Polypropylene bands, 46 mm wide and 2 thick, clamp a light sensor bar round a plastic tank. Each is split and must be tightened and released by hand, with no loose pieces when open.

Radii are from the tank's axis. The band's outside is at 292. At the split its ends, 6 mm apart, turn outward as two parallel ears up to radius 318, with small bends at their roots. Each ear has a 9 mm hole at radius 308. A plastic star-knob screw, M8 x 45 with a 32 mm knob, passes through both. The part has to spread the screw's pull over the thin ears, take its thread and let the split close fully. Acid vapour is present. Over a year we use 80.

Thin ears would curl round an M8 screw, so each gets a stiff leg welded behind it. Joining both legs by a thin bow makes one piece that stays with the band and opens it again when the screw is released. Polypropylene welds to the ears and tolerates being bent. The U shape is routed from 25 mm sheet.

The legs are 16 mm thick and 10 apart, which is the 6 mm split plus two ears. One has a radial slot for the screw, 9 mm wide and 13 long; the other is tapped M8 through its 16 mm, two diameters of thread for a plastic screw.

The bow is 3 mm thick and stands at radius 323 to 326, clear of the ears. Closing 6 mm at the band turns the legs by 6/32.5 = 0.185 rad. The inner corners, 4.5 mm in radius, thicken the bow's ends, so only about 6 mm of its length bends. That strains its surface by about 4.5%, still below polypropylene's yield at about 8%.

The same turn tilts the screw in the slotted leg: at the leg's outer face, 21 mm from the middle of the split, it shifts outward by 21 x 0.185 = 3.9 mm. A round 9 mm hole allows 0.5 mm, so the screw would jam when the split has closed only about 0.8 mm. The slot therefore runs from radius 303.5 to 316.5, which leaves 316.5 - 308 - 4 - 3.9 = 0.6 mm beyond the screw. The screw's 16 mm neck is wider than the slot, so it still bears on the leg, on one edge once tilted.

In the ear on that leg, up to 5 mm from the middle, the screw shifts 5 x 0.185 = 0.9 mm. The band's designer is asked to enlarge that ear's hole from 9 to 10 mm, which allows 1 mm.

The legs' feet follow the 292 mm radius, and their inner edges are rounded 2.5 to clear the bends of the ears.

CAD program (CadQuery, mm):

```python
"""Band buckle."""

import cadquery as cq

CLEAR = {4: 4.5, 5: 5.5, 6: 6.6, 8: 9, 10: 11}
TANK_R = 290
STRAP_T = 2
BAND_R = TANK_R + STRAP_T
KNOB_D = 32
BAND_SLIT = 6
BUCKLE_HALF = 21
BUCKLE_OUT = 34
BUCKLE_T = 25
BUCKLE_BOW = 3
BUCKLE_SLOT = 13
BUCKLE_SCREW = (BAND_R + KNOB_D / 2, 0, BUCKLE_T / 2)
ON_BASE = (False, True, False)

tip, half = BAND_R + BUCKLE_OUT, BAND_SLIT / 2 + STRAP_T

window = (
    cq.Workplane("XY")
    .box(tip - BUCKLE_BOW, 2 * half, BUCKLE_T, centered=ON_BASE)
    .edges("|Z and >X")
    .fillet(4.5)
)
tank = cq.Workplane("XY").circle(BAND_R).extrude(BUCKLE_T)

part = (
    cq.Workplane("XY")
    .box(tip, 2 * BUCKLE_HALF, BUCKLE_T, centered=ON_BASE)
    .edges("|Z and >X")
    .fillet(8)
    .cut(window)
    .cut(tank)
)

# the strap's way into the slit
part = (
    part.edges("|Z")
    .edges(cq.selectors.BoxSelector((BAND_R - 1, -half - 1, 0), (BAND_R + 1, half + 1, BUCKLE_T)))
    .fillet(STRAP_T + 0.5)
)

screw = cq.Workplane("XZ", origin=BUCKLE_SCREW)
# a slot, as the screw tilts outward in this leg when the split closes
part = part.cut(
    screw.pushPoints([((BUCKLE_SLOT - CLEAR[8]) / 2, 0)])
    .slot2D(BUCKLE_SLOT, CLEAR[8])
    .extrude(BUCKLE_HALF)
)
part = part.cut(screw.circle(8 / 2).extrude(-BUCKLE_HALF))

result = part
```
